Plastic strands run under two rollers and over a third in a water trough, and each roller turns on a fixed axle that can be lifted out by hand for cleaning. The trough is 213 mm wide inside. On each wall a 4 mm thick lug with a 10.2 mm slot receives the axle's end. The slot is a bayonet: the axle goes down, sideways and into a pocket, from which the strands cannot lift it. The roller is 150 mm long with a 10.2 mm bore, sits in the middle, and is kept there by DIN 6799 clips of size 8. The strands pull with a few newtons; the worst load is a hand leaning on the roller with 100 N. It is always wet. We use 120 a year.

Bright 304 bar of 10 mm fits both slot and roller as bought, so only the ends need turning. Under a 100 N hand, taken as a single force in the middle, the bending moment is 50 × 104.5 = 5,225 N mm, or 53 N/mm² in a 10 mm bar.

The length is 212 mm. The trough's walls then hold the axle endways with 0.5 mm at each end, and it always reaches at least 3 mm into both lugs, without any fastener.

Two grooves, 8 mm in diameter and 1.05 mm wide, take the clips. Their inner edges are 150.6 mm apart, which gives the roller 0.3 mm of play on each side. Both ends are chamfered 0.5 mm, so that they slip down easily between the walls and leave no sharp edge for the hand.

The part in CadQuery (millimetres):

```python
"""Roller axle."""

import cadquery as cq

TROUGH_W = 216
TROUGH_T = 1.5
ROLLER = (50, 150)
AXLE_D = 10
AXLE_HALF = TROUGH_W / 2 - TROUGH_T - 0.5


def make_roller_axle():
    clip = ROLLER[1] / 2 + 0.3
    axle = cq.Workplane("XY").cylinder(2 * AXLE_HALF, AXLE_D / 2).faces("|Z").edges().chamfer(0.5)
    groove = cq.Workplane("XY").workplane(offset=clip).circle(AXLE_D / 2 + 1).circle(8 / 2).extrude(1.05)
    return axle.cut(groove).cut(groove.mirror("XY"))


result = make_roller_axle()
```
